A surgical light's head is closed in front by a window and behind by a metal shell. This part frames the window and joins the two. Heights run back from its front face; angles have the swivel boss at 90 degrees.

- The outermost lenses shine through to 194.5 mm radius.
- Window: 205.5 mm radius, 2 mm thick, bonded from behind on foam tape 9 mm wide and 3 thick.
- Shell: 245.5 mm inside radius, its edge at 43 mm. It laps over this part on foam 8 mm wide, squeezed to 2 mm.
- Swivel boss: 60 mm in diameter, its axis radial at 43 mm height, from 208 mm outward, sealed by foam squeezed to 2 mm.
- Six M4 screws come from behind at 212 mm radius, at 18, 79, 101, 162, 234 and 306 degrees, through metal spacers that end at 14 mm.
- Staff without sterile gloves steer the head by its edge, near −50 degrees.
- Wiped daily. 600 a year.

A ring with bosses, a notch and a finger hold in one piece is a job for moulding. I use white ABS with a 3 mm wall, parted at the rear edge.

The opening is 195 mm in radius, just outside the lenses' light, which leaves a ledge behind it for the tape. From the front face the outside slopes out to 243 mm at 36 mm height, then runs nearly straight to 53 mm. That last band carries the shell's foam in a gap of about 2 mm, and fluid runs off outside the joint.

Six bosses rise to 14 mm and take M4 heat-set inserts in 5 mm holes. Their inner sides lie 206.8 mm out, so they also centre the window with about 1.3 mm of room to expand. A notch of 32 mm radius, open to the rear, goes round the swivel boss and its foam.

The finger hold is a hollow 4 mm deep, spread over about 49 degrees of the sloping side.

The model, in FreeCAD:

```python
"""Rim. With bosses for the inserts, which also centre the window."""

from math import atan2, cos, degrees, radians, sin, tan

import FreeCAD as App
import Part
from FreeCAD import Vector

HUB_TUBE = 25
SHIM = 1
LOWER_DROP = 259
HEAD_UP = 35
OPENING_R, RIM_FACE_R, RIM_R, RIM_CONE, RIM_H = 195, 221, 243, 36, 53
GRIP_AT, GRIP_SPAN, GRIP_Z, GRIP_R, GRIP_DEPTH = -50, 54, 19, 30, 4
RIM_WALL = 3
RIM_FLARE = 0.6
SEAL_T = 3
RIM_POST_R = 212
RIM_POST_D = 10
RIM_POST_AT = (79, 101, 162, 234, 306, 18)
RIM_BOSS_Z = 14
INSERT_HOLE = 5
BOSS_D = 60
BOSS_L = 60
BOSS_Z = 43


def polar(r, angle):
    return r * cos(radians(angle)), r * sin(radians(angle))


BOSS_FACE = LOWER_DROP + HEAD_UP - HUB_TUBE - SHIM
RIM_POSTS = [polar(RIM_POST_R, at) for at in RIM_POST_AT]


def turned(outline, rounds=()):
    """Revolves an outline of (radius, z); rounds: (index of a corner, radius)."""
    points = [Vector(r, 0, z) for r, z in outline]
    rounds = dict(rounds)
    edges = []
    last = points[0]
    for k, corner in enumerate(points[1:], 1):
        if k in rounds:
            r = rounds[k]
            back = (points[k - 1] - corner).normalize()
            ahead = (points[k + 1] - corner).normalize()
            half = back.getAngle(ahead) / 2
            start = corner + back * (r / tan(half))
            middle = corner + (back + ahead).normalize() * (r / sin(half) - r)
            end = corner + ahead * (r / tan(half))
            edges.append(Part.LineSegment(last, start).toShape())
            edges.append(Part.Arc(start, middle, end).toShape())
            last = end
        else:
            edges.append(Part.LineSegment(last, corner).toShape())
            last = corner
    edges.append(Part.LineSegment(last, points[0]).toShape())
    return Part.Face(Part.Wire(edges)).revolve(Vector(0, 0, 0), Vector(0, 0, 1), 360)


def rim_body(wall=0):
    """The rim's outside, or with a wall its room, with the hollow for the fingers."""
    slope = atan2(RIM_R - RIM_FACE_R, RIM_CONE)
    r, z = RIM_FACE_R + GRIP_Z * tan(slope) + (GRIP_R - GRIP_DEPTH) * cos(slope), GRIP_Z - (GRIP_R - GRIP_DEPTH) * sin(slope)
    span = GRIP_SPAN + 2 * degrees(wall / r)
    circle = Part.makeCircle(GRIP_R + wall, Vector(r, 0, z), Vector(0, 1, 0))
    grip = Part.Face(Part.Wire(circle)).revolve(Vector(0, 0, 0), Vector(0, 0, 1), span)
    ends = [edge for face in grip.Faces if isinstance(face.Surface, Part.Plane) for edge in face.Edges]
    grip = grip.makeFillet(GRIP_R + wall - 4, ends)
    grip = grip.rotated(Vector(0, 0, 0), Vector(0, 0, 1), GRIP_AT - span / 2)
    body = turned([(0, wall), (RIM_FACE_R - wall * tan(radians(45) - slope / 2), wall), (RIM_R - wall * 1.04, RIM_CONE + wall * 0.32),
                   (RIM_R + RIM_FLARE - wall, RIM_H), (0, RIM_H)], [(1, 7 - wall), (2, 12 - wall)])
    return body.cut(grip)


def rim_notch():
    """Round the boss's seal, and open toward the back, where the shell covers it."""
    r = BOSS_D / 2 + 2 * SEAL_T / 3
    right = Vector(r, BOSS_FACE, BOSS_Z)
    left = Vector(-r, BOSS_FACE, BOSS_Z)
    sides = Part.makePolygon([
        right,
        Vector(r + 0.5, BOSS_FACE, RIM_H + 1),
        Vector(-r - 0.5, BOSS_FACE, RIM_H + 1),
        left,
    ])
    arc = Part.Arc(left, Vector(0, BOSS_FACE, BOSS_Z - r), right).toShape()
    return Part.Face(Part.Wire(sides.Edges + [arc])).extrude(Vector(0, -BOSS_L, 0))


rim = (
    rim_body()
    .cut(rim_body(RIM_WALL))
    .cut(rim_notch())
    .cut(Part.makeCylinder(OPENING_R, RIM_H))
)
post = turned([(INSERT_HOLE / 2 - 0.15, 1), (RIM_POST_D / 2 + 0.2, 1), (RIM_POST_D / 2, RIM_BOSS_Z), (INSERT_HOLE / 2, RIM_BOSS_Z)])
for x, y in RIM_POSTS:
    rim = rim.fuse(post.translated(Vector(x, y, 0)))

result = rim.removeSplitter()
Part.show(result)
```
